On the shaft of a tool magazine, a locknut must hold the upper bearing, but the two don't fit together directly. Count heights from the bearing's top face. The shaft's 25 mm seat goes on to 1 mm, then a relief groove follows, and full M25 × 1.5 thread starts at 3.65 mm. The nut is 38 mm across. The bearing's inner ring measures 25 to 32 mm; its outer ring begins at 40 mm and stands still. A circlip lies on it, 1.75 mm high, and its lugs reach in to 38.6 mm across.

Design the piece between nut and inner ring. It turns with the shaft and carries the magazine's 680 N, besides the nut's own clamping. Production is 300 a year.

The nut has to start on full thread and stay above the circlip. Full thread begins at 3.65 mm, so the ring is 4 mm thick. The nut's rim then runs 2.25 mm over the clip.

Its outside is 32 mm, the same as the inner ring. So it presses only on the part that turns, and clears the circlip's lugs by more than 3 mm. The bore of 25.2 mm slips over the seat and the thread.

I turn it from S235 tube and blacken it. With the edges off, the face has about 250 mm², so the magazine's weight makes about 3 MPa, and plenty is left for the nut. The edges are broken by only 0.3 mm to keep that face wide.

CAD program (FreeCAD, mm):

```python
"""Collar. Passes the locknut's load to the upper bearing's inner ring."""

import FreeCAD as App
import Part
from FreeCAD import Vector

INNER_RING_D = 32
SPACER_PLAY = 0.2
COLLAR_T = 4
COLLAR_EDGE = 0.3
NUT_BORE = 25
bore = NUT_BORE + SPACER_PLAY
outside = INNER_RING_D
length = COLLAR_T
edge = COLLAR_EDGE

ring = Part.makeCylinder(outside / 2, length)
ring = ring.cut(Part.makeCylinder(bore / 2, length + 2, Vector(0, 0, -1)))
ring = ring.makeChamfer(edge, [e for e in ring.Edges if isinstance(e.Curve, Part.Circle)])

result = ring
Part.show(result)
```
